Hung on the end of a palletizing arm, this piece carries the tool's drive and is held level by a rod. In mm as (x, y, z) from the wrist pivot, the forearm toward +x, it straddles a tip 64 wide centred on y 4, on a 20 shaft whose +y end wears a 28 sleeve; a drive housing 92 across, with twelve M3 on 84, fits under (−85, 4, −10), its 60 square motor standing up through the piece, and the rod pulls at y 124 on an M12 stud seated at (−120, 70, 108). A 20 mm sleeved pin on the forearm, at (47, 12) when level and y 35 to 61, must strike it at 21° up and 91° down, the latter with 6 kN while the rod pulls 2.1 kN; the tool face at z −78 takes 355 N down or 235 N sideways, one M5 lead clip is needed, and 300 are made yearly.

It rides at the far end of the arm, where every kilogram loads shoulder and elbow, so it is A356. Sand casting joins plate, fork and horn in one piece. The fork is cast closed and milled open to 70 mm, which leaves 3 mm beside each face of the tip.

The near fork arm is bored 20 mm for the shaft and the far one 28 mm for the sleeve. The sleeve slides in its bore, so tightening the shaft's nut does not squeeze the fork.

The plate is 32.5 mm thick. A shallow round recess centres the drive housing from below, and a 65 mm square opening passes the motor.

The rod pulls about 75 mm beside the far wall, which bends it with some 157 Nm. That wall is therefore 19 mm thick; I estimate about 110 MPa under the horn, to be tested. Its sloping edge meets the pin on the way down, and an ear under the pivot meets it on the way up.

The model, in CadQuery:

```python
"""Wrist bracket."""

from math import radians, sin, tan
import cadquery as cq

WRIST_REACH = 85
ARM_Y = 4  # centre plane of forearm and wrist
FRONT_PIN = (-120, 108)
DRAFT = 1.2
STOCK = 2.5
LEAD_IN = 0.5
PITCH = {3: 0.5, 4: 0.7, 5: 0.8, 6: 1, 8: 1.25, 10: 1.5, 12: 1.75, 16: 2}
TAP_DRILL = {3: 2.5, 4: 3.3, 5: 4.2, 6: 5, 8: 6.8, 10: 8.5, 12: 10.2, 16: 14}
DRILL_POINT = 140
MARK_W = 4  # At a joint's zero, a gauge blade drops into a milled slot in each of its two links.
J4_MOTOR_Z = -10
J4_DRIVE = cq.Plane((-WRIST_REACH, ARM_Y, J4_MOTOR_Z), (1, 0, 0), (0, 0, -1))  # in the wrist
PIN_BOSS_R = 18
EAR_TOP, EAR_END, EAR_ROOT, EAR_Y = -16, (54, -23), (14, -29), 62
BEARING = (20, 42, 15)
SEAL = (28, 42, 7)
WRIST_HALF, WRIST_FRONT, WRIST_Z, WRIST_CORNER = 55, -133, (-14.5, 18), 24
WRIST_PARTING, HORN_Y = 46, (36, 70)
WRIST_WALL_Y = (40, ARM_Y + WRIST_HALF)  # the far wall takes the droop stop's load to the horn; its back is flush with the plate
FORK_HALF, FORK_X, PIVOT_BOSS_R, PIVOT_HALF = 35, -35, 25, 60
MOTOR_OPENING, OPENING_R = 65, 9.5
WRIST_CLIP = 52  # up the sloping edge of the far wall
WAVE_D = 92
WAVE_CIRCLE = 84
PIN_THREAD = 23


def flank(y):
    """The workplane at y that faces -y; a sketch on it reads (x, z)."""
    return cq.Workplane("XZ", origin=(0, y, 0))


def outline(workplane, corners):
    """A closed wire through corners (u, v), or (u, v, radius) where a corner is rounded."""
    points, runs = [cq.Vector(*c[:2]) for c in corners], []
    for k, here in enumerate(points):
        a, b = (points[k - 1] - here).normalized(), (points[(k + 1) % len(points)] - here).normalized()
        radius, half = corners[k][2] if len(corners[k]) > 2 else 0, a.getAngle(b) / 2
        reach = radius / tan(half)
        runs.append((here + a * reach, here + (a + b).normalized() * (radius / sin(half) - radius), here + b * reach))
    wire = workplane.moveTo(runs[-1][2].x, runs[-1][2].y)
    for start, middle, end in runs:
        wire = wire.lineTo(start.x, start.y)
        if (end - start).Length > 1e-6:
            wire = wire.threePointArc((middle.x, middle.y), (end.x, end.y))
    return wire.close()


def drawn(corners, ahead, behind, taper=DRAFT):
    """An outline on the parting plane, drawn with draft to both sides."""
    front = outline(flank(WRIST_PARTING), corners).extrude(ahead, taper=taper)
    back = outline(flank(WRIST_PARTING), corners).extrude(-behind, taper=taper)
    return front.union(back)


def seat(side, diameter):
    """Takes the stock off one end of the pivot boss and sinks a bore with a lead-in into it."""
    r, rim = diameter / 2, PIVOT_BOSS_R + 3
    profile = [(0, 6), (rim, 6), (rim, 0), (r + LEAD_IN, 0), (r, -LEAD_IN), (r, -PIVOT_HALF), (0, -PIVOT_HALF)]
    return (
        cq.Workplane("XY", origin=(0, ARM_Y, 0))
        .polyline([(u, side * (PIVOT_HALF + v)) for u, v in profile])
        .close()
        .revolve(360, (0, 0, 0), (0, 1, 0))
    )


def tapped(spots, d, depth):
    """Tapped holes at the spots of a workplane that faces out of the metal."""
    r, pilot, deep = d / 2, TAP_DRILL[d] / 2, depth + 2 * PITCH[d]
    tip = deep + pilot / tan(radians(DRILL_POINT / 2))
    tool = (
        cq.Workplane("XZ")
        .polyline([(0, 1), (r, 1), (r, -depth), (pilot, -depth), (pilot, -deep), (0, -tip)])
        .close()
        .revolve(360, (0, 0, 0), (0, 1, 0))
        .val()
    )
    return spots.eachpoint(lambda spot: tool.moved(spot), True)


WALL_EDGE = (  # the far wall's slope, up to the horn
    cq.Vector(-3, WRIST_PARTING, 24),
    cq.Vector(FRONT_PIN[0] + 12, WRIST_PARTING, FRONT_PIN[1] + 11),
)
UP_THE_WALL = (WALL_EDGE[1] - WALL_EDGE[0]).normalized()
WRIST_CLIP_SEAT = cq.Plane(WALL_EDGE[0] + UP_THE_WALL * WRIST_CLIP, UP_THE_WALL, cq.Vector(UP_THE_WALL.z, 0, -UP_THE_WALL.x))
FORK_R = 9.5


def wrist_body():
    """The bracket with its fork still closed; it is drawn along y from the far wall."""
    (low, high), (inner, outer) = WRIST_Z, WRIST_WALL_Y
    near, far, slope, (x, z) = ARM_Y - WRIST_HALF, ARM_Y + WRIST_HALF, tan(radians(DRAFT)), FRONT_PIN
    # plate and front wall, the far wall up to the horn
    plate = [(WRIST_FRONT - 2, low), (0, low), (0, high), (WRIST_FRONT + 9, high, 4), (WRIST_FRONT + 7, z - 6), (WRIST_FRONT - 2, z - 6)]
    wrist = drawn(plate, WRIST_PARTING - near, far - WRIST_PARTING)
    sweep = (
        cq.Workplane("YZ", origin=(WRIST_FRONT - 10, 0, 0))
        .moveTo(near + 6, high - 1)
        .radiusArc((HORN_Y[0] + 2, z - 5), -92)
        .lineTo(HORN_Y[0] + 2, 140)
        .lineTo(near - 9, 140)
        .lineTo(near - 9, high - 1.3)
        .close()
        .extrude(26)
    )
    wrist = wrist.cut(sweep)
    wall = [(WRIST_FRONT + 4, 0), (-2, 0), *[(p.x, p.z) for p in WALL_EDGE], (WRIST_FRONT + 4, z)]
    wrist = wrist.union(drawn(wall, WRIST_PARTING - inner, outer - WRIST_PARTING, 3))
    corner = [(WRIST_FRONT - 9, near - 9), (0, near - 9), (0, near), (WRIST_FRONT, near, WRIST_CORNER), (WRIST_FRONT - 2.2, WRIST_PARTING), (WRIST_FRONT - 9, WRIST_PARTING)]
    corner = [(u, v - 0.01, *r) for u, v, *r in corner]
    wrist = wrist.cut(outline(cq.Workplane("XY", origin=(0, 0, -30)), corner).extrude(170))
    corner = [(WRIST_FRONT - 9, WRIST_PARTING), (WRIST_FRONT - 2.2, WRIST_PARTING), (WRIST_FRONT + 6, far + 0.1, 10), (WRIST_FRONT + 30, far + 0.1), (WRIST_FRONT - 9, far + 9)]
    wrist = wrist.cut(outline(cq.Workplane("XY", origin=(0, 0, -30)), corner).extrude(170))
    # a rib along the near arm of the fork
    wrist = wrist.union(flank(near + 1).center(-40, 1.5).slot2D(60 + 14, 14).extrude(3.5, taper=30))
    ear = [(0, EAR_TOP), (0, 1 - PIVOT_BOSS_R), (*EAR_ROOT, 8), (*EAR_END, 3), (EAR_END[0], EAR_TOP, 2)]
    wrist = wrist.union(drawn(ear, WRIST_PARTING - inner, EAR_Y - WRIST_PARTING))
    end = PIVOT_HALF + STOCK
    at = WRIST_PARTING - ARM_Y
    pivot = (
        cq.Workplane("XY", origin=(0, ARM_Y, 0))
        .polyline([(0, -end), (PIVOT_BOSS_R - 0.5, -end), (PIVOT_BOSS_R - 0.5 + (at + end) * slope, at), (PIVOT_BOSS_R + 1.3, end), (0, end)])
        .close()
        .revolve(360, (0, 0, 0), (0, 1, 0))
    )
    horn = [(0, HORN_Y[0]), (PIN_BOSS_R - 1, HORN_Y[0], 2), (PIN_BOSS_R - 0.5, WRIST_PARTING), (PIN_BOSS_R - 0.9, HORN_Y[1] + STOCK), (0, HORN_Y[1] + STOCK)]
    horn = outline(cq.Workplane("XY", origin=(x, 0, z)), horn).revolve(360, (0, 0, 0), (0, 1, 0))
    return wrist.union(pivot).union(horn)


def make_wrist_bracket():
    fork_gap = (
        cq.Workplane("XY", origin=(FORK_X, ARM_Y - FORK_HALF, -30))
        .box(60 - FORK_X, 2 * FORK_HALF, 60, centered=False)
        .edges("|Z and <X")
        .fillet(FORK_R)
    )
    wave = cq.Workplane(J4_DRIVE).circle(WAVE_D / 2).extrude(8)
    opening = (
        cq.Workplane("XY", origin=(-WRIST_REACH, ARM_Y, J4_MOTOR_Z))
        .rect(MOTOR_OPENING, MOTOR_OPENING)
        .extrude(WRIST_Z[1] + 2 - J4_MOTOR_Z)
        .edges("|Z")
        .fillet(OPENING_R)
    )
    wrist = wrist_body().cut(fork_gap).cut(wave).cut(opening)
    wrist = wrist.cut(seat(-1, BEARING[0])).cut(seat(1, SEAL[0]))

    horn_face = cq.Workplane("ZX", origin=(FRONT_PIN[0], HORN_Y[1], FRONT_PIN[1]))
    wrist = wrist.cut(horn_face.circle(PIN_BOSS_R + 2).extrude(6))

    gear = cq.Workplane(J4_DRIVE).polarArray(WAVE_CIRCLE / 2, 0, 360, 12)
    clip = cq.Workplane(WRIST_CLIP_SEAT).pushPoints([(0, 0)])
    stud = cq.Workplane("ZX", origin=(FRONT_PIN[0], HORN_Y[1], FRONT_PIN[1])).pushPoints([(0, 0)])
    wrist = wrist.cut(tapped(gear, 3, 12)).cut(tapped(clip, 5, 12)).cut(tapped(stud, 12, PIN_THREAD + 2))

    start, end = WRIST_HALF + 4, WRIST_HALF - 1.5
    mark = (
        cq.Workplane("XY", origin=(-WRIST_REACH, ARM_Y + (start + end) / 2, WRIST_Z[0] - 2))
        .slot2D(start - end + MARK_W, MARK_W, 90)
        .extrude(5 + 2)
    )
    return wrist.cut(mark)


result = make_wrist_bracket()
```
